To notice stairs, a cleaning robot sends infrared light down one shaft and looks for its reflection through another. A window closes each shaft and must also steer the light.

- The two shafts are upright, 13 mm apart between centres.
- Each shaft is 6.0 mm square at its lower end, where a ledge faces down at z 13.2 (floor at z 0).
- Below the ledge is a recess 7.5 mm square, open at the robot's underside. This lies at z 10 on the recess's side toward the robot's middle, and curves up to z 12.3 to 12.5 on the side toward the robot's edge. The window must not stand out of the recess.
- The window goes in from below and is glued to the ledge.
- Light arrives vertically. Emitted beam and line of sight should meet at about floor level, midway between the shafts.
- Dust and damp reach the lower face, which is wiped clean.
- One design for every shaft; 600,000 a year.

Light has to lean toward the other shaft: 6.5 mm sideways in about 13 mm of height, so some 25 to 27 degrees. Tilting the sensors would need room; a prism in the window does it for nothing.

The material is clear polycarbonate, which passes infrared and survives knocks. With an index near 1.57, a 40 degree facet above a flat lower face turns the light by about 25 degrees. The axes then pass less than 0.2 mm from the middle at the floor, well within beams 5.6 mm wide.

One prism 5.6 mm long would be 4.7 mm high and thick at one end. Three teeth of 1.5 mm do the same and mould evenly. Their steep backs lean slightly for release.

The flange is 7.4 mm square and only 0.6 mm thick. It is glued to the ledge and ends at z 12.6. Toward the robot's middle that is recessed by 2.6 mm, and toward the robot's edge, where the underside curves up, still by at least 0.1 mm. A flange 1.2 mm thick would end at z 12 and stand out there by 0.2 to 0.4 mm, which the brief forbids. The dirty side stays flat for wiping. Turned round, the same injection moulding serves the opposite shaft.

The model, in CadQuery:

```python
"""Cliff window. Closes a cliff sensor's shaft from below. Its prisms turn the beam toward +x, where the other shaft lies. Here z 0 is the window's lower face, 12.6 mm above the floor."""

import math
import cadquery as cq

PANE_FLANGE = 0.6  # thin, to stay inside the recess where the underside curves up
PRISM_FLANGE = 7.4
PRISM_W = 5.6
PRISM_TEETH = 3
PRISM_ANGLE = 40


def tan(degrees):
    return math.tan(math.radians(degrees))


pitch = PRISM_W / PRISM_TEETH
saw = [(-PRISM_W / 2 + k * pitch + x, PANE_FLANGE + z) for k in range(PRISM_TEETH) for x, z in ((0, 0), (pitch - 0.1, (pitch - 0.1) * tan(PRISM_ANGLE)))]
prisms = (
    cq.Workplane("XZ")
    .workplane(offset=-PRISM_W / 2)
    .polyline([*saw, (PRISM_W / 2, PANE_FLANGE), (0, PANE_FLANGE / 2)])
    .close()
    .extrude(PRISM_W)
)
glass = (
    cq.Workplane("XY")
    .box(PRISM_FLANGE, PRISM_FLANGE, PANE_FLANGE, centered=(True, True, False))
    .union(prisms)
)

result = glass
```
